Two gear cases of a wheel drive face each other, 49 mm apart, and hang from a plate above. The wheels' load tries to spread them at the bottom with up to 840 N. This part is one half of the tie between them.

Datum: the mid-plane between the cases, and the axle. The part bolts to the case face at 24.5 mm, with two M4 screws at 5.2 mm either side of centre, 13.8 mm below the axle. Two 3 mm dowels lie at 6.5 mm either side, 20.5 mm below. The other half comes from the opposite case. Its upper face lies 16.5 mm below the axle, and it reaches 11.5 mm past the mid-plane. Four M4 screws come up through it, 5 mm either side of centre and 6 mm either side of the mid-plane.

The plate sets the cases' spacing; this joint must then close without shifting them. Room is 22 mm wide, from 6.5 to 26 mm below the axle. Quantity: 300 a year.

A tie that must not disturb cases already set in place calls for a joint that slides before it clamps, so this half ends in a flat lap. It is sawn from 20 × 16 mm 6061 bar, and the lower half of its end is milled off.

The tongue left is 8 mm thick and 24 mm long. The step stands at 12.5 mm, 1 mm clear of the other half's tip, so the lap never bottoms. The four M4 threads run right through the tongue and are tightened from beneath.

At 840 N the weakest section, across two threads, is 12 × 8 mm. Pull gives 9 MPa. The pull lies 4 mm off the tongue's middle, which adds 840 × 4 / 128 = 26 MPa, still low for this alloy. The end toward the case has two M4 threads 9 mm deep, and two reamed holes that hold the dowels fast.

CAD program (CadQuery, mm):

```python
"""Upper spacer. Takes the wheels' splay below the axle. The lap floats until the top plate has set both drives, and is then screwed from beneath."""

import math
import cadquery as cq

PITCH = {2.5: 0.45, 3: 0.5, 4: 0.7, 5: 0.8}
TAP_DRILL = {2.5: 2.05, 3: 2.5, 4: 3.3, 5: 4.2}
DRILL_POINT = 140
REAM_STOCK, REAM_RUN_OUT = 0.2, 0.6
LEAD_IN = 0.3
DOWEL_D = 3
DOWEL_L = 8
UNDERSIZE = 0.02
DOWEL_FAST = DOWEL_D - UNDERSIZE
CASE_U = 24.5
HOUSING_BOTTOM = -24.5
SPACER_W, SPACER_H, SPACER_R, SPACER_THREAD = 20, 16, 0.5, 9
LAP_STEP, LAP_TIP = 12.5, -11.5
LAP_SCREWS = [(x, u) for x in (-5, 5) for u in (-6, 6)]
SPACER_Y = HOUSING_BOTTOM + SPACER_H / 2
SPACER_SCREWS = [(-5.2, -13.8), (5.2, -13.8)]
SPACER_DOWELS = [(-6.5, -20.5), (6.5, -20.5)]
SPACER_DOWEL_DEPTH = 3.2  # in the case; the rest of the dowel is in the spacer


def point_length(d):
    return d / 2 / math.tan(math.radians(DRILL_POINT / 2))


def hole_tool(steps, mouth=0.0):
    """What a blind hole takes away below z = 0: (diameter, depth) steps, a chamfered mouth and the drill's point."""
    profile, top = [(0, 0), (steps[0][0] / 2 + mouth, 0)], mouth
    for d, depth in steps:
        profile += [(d / 2, -top), (d / 2, -depth)]
        top = depth
    profile.append((0, -top - point_length(steps[-1][0])))
    return cq.Workplane("XZ").polyline(list(dict.fromkeys(profile))).close().revolve(360, (0, 0), (0, 1))


def tapped_hole(d, depth):
    return hole_tool([(d, depth), (TAP_DRILL[d], depth + 2 * PITCH[d])])


def reamed_hole(d, depth):
    return hole_tool([(d, depth), (round(d) - REAM_STOCK, depth + REAM_RUN_OUT)], LEAD_IN)


SPACER_DOWEL_IN = DOWEL_L - SPACER_DOWEL_DEPTH + 0.4

spacer = (
    cq.Workplane("XY", origin=(0, SPACER_Y, LAP_TIP))
    .rect(SPACER_W, SPACER_H)
    .extrude(CASE_U - LAP_TIP)
    .edges("|Z")
    .fillet(SPACER_R)
)

lap = cq.Workplane("XY", origin=(0, SPACER_Y, LAP_TIP)).box(
    SPACER_W, SPACER_H, LAP_STEP - LAP_TIP, centered=(True, False, False)
)
spacer = spacer.cut(lap.translate((0, -SPACER_H, 0)))

for x, y in SPACER_SCREWS:
    spacer = spacer.cut(tapped_hole(4, SPACER_THREAD).translate((x, y, CASE_U)))
for x, y in SPACER_DOWELS:
    spacer = spacer.cut(reamed_hole(DOWEL_FAST, SPACER_DOWEL_IN).translate((x, y, CASE_U)))

lap_holes = (
    cq.Workplane("XZ", origin=(0, HOUSING_BOTTOM, 0))
    .pushPoints(LAP_SCREWS)
    .circle(4 / 2)
    .extrude(-SPACER_H)
)
spacer = spacer.cut(lap_holes)

result = spacer
```
